A sewer camera's head rolls endlessly because its worm walks round this wheel, which normally stands still on a 15.9 mm spindle. The worm is right-hand, single-start stainless steel, module 0.8 on a 10 mm pitch diameter, 19.45 mm from the spindle's axis, and one turn of it should move the head by 10°. Two greased steel plates, 26 mm across, squeeze the wheel from both sides with 650 N over a thickness of 6 mm, and let it slip at 1.6 N m when the head is knocked. The room is 36 mm wide and dry; 200 are needed a year.

Ten degrees a turn means 36 teeth. With module 0.8 that puts the pitch radius at 14.45 mm, and with the worm's 5 mm it fills the given centre distance. The teeth are hobbed at the worm's lead angle, 4.6°, across the full 6 mm.

The wheel is also the friction disc. Its tooth roots are 26.9 mm across, so the 26 mm plates lie wholly on plain metal inside them. The faces stay flat, and 650 N over that ring is about 2 MPa.

Phosphor bronze suits both jobs, against a steel worm and between greased steel plates. When the clutch slips, the teeth carry 1.6 / 0.01445 = 111 N, which is little for a 6 mm face.

The bore is 16 mm, a free fit on the spindle, because the wheel must be able to turn there when it slips.

The model, in CadQuery:

```python
"""Roll wheel. Turns on the spindle when its friction plates slip"""

from math import acos, asin, atan, cos, degrees, pi, radians, sin, tan
import cadquery as cq

LEAD_IN = 0.4
PRESSURE_ANGLE = 20
ROLL_SEAT_D = 16
ROLL_M = 0.8
ROLL_TEETH = 36
ROLL_WHEEL_W = 6
ROLL_WORM_D = 10
ROLL_PLAY = 0.1


def polar(r, angle):
    return r * cos(radians(angle)), r * sin(radians(angle))


def lead_angle(module, worm_d):
    return degrees(asin(module / worm_d))


def wheel_radius(module, teeth, worm_d):
    return module * teeth / 2 / cos(radians(lead_angle(module, worm_d)))


def flank(module, teeth, play, helix=0):
    """Radius and half angle of an involute tooth at its root, the start of its flank, its middle and its tip."""
    r = module * teeth / 2 / cos(radians(helix))
    alpha = atan(tan(radians(PRESSURE_ANGLE)) / cos(radians(helix)))
    base, root, tip = r * cos(alpha), r - 1.25 * module, r + module
    start = max(base, root)
    half = lambda q: degrees(pi / 2 / teeth - play / 2 / r + tan(alpha) - alpha - tan(acos(base / q)) + acos(base / q))
    return [(root, half(start)), *((q, half(q)) for q in (start, (start + tip) / 2, tip))]


def toothed(workplane, module, teeth, play, helix=0):
    """A gear's outline, with a tooth on its x axis."""
    root, start, middle, tip = flank(module, teeth, play, helix)
    p = lambda spot, s, k: polar(spot[0], k * 360 / teeth + s * spot[1])
    outline = workplane.moveTo(*p(root, 1, -1))
    for k in range(teeth):
        outline = (
            outline.lineTo(*p(root, -1, k))
            .lineTo(*p(start, -1, k))
            .threePointArc(p(middle, -1, k), p(tip, -1, k))
            .threePointArc(p(tip, 0, k), p(tip, 1, k))
            .threePointArc(p(middle, 1, k), p(start, 1, k))
            .lineTo(*p(root, 1, k))
        )
    return outline.close()


def worm_wheel_teeth(module, teeth, worm_d, width, play):
    """Right-hand teeth, centred on z = 0."""
    helix = lead_angle(module, worm_d)
    twist = degrees(width / 2 * tan(radians(helix)) / wheel_radius(module, teeth, worm_d))
    bottom = cq.Workplane("XY", origin=(0, 0, -width / 2)).transformed(rotate=(0, 0, -twist))
    return toothed(bottom, module, teeth, play, helix).twistExtrude(width, 2 * twist)


wheel = (
    worm_wheel_teeth(ROLL_M, ROLL_TEETH, ROLL_WORM_D, ROLL_WHEEL_W, ROLL_PLAY)
    .faces(">Z")
    .workplane(origin=(0, 0, 0))
    .cskHole(ROLL_SEAT_D, ROLL_SEAT_D + 2 * LEAD_IN, 90)
)

result = wheel
```
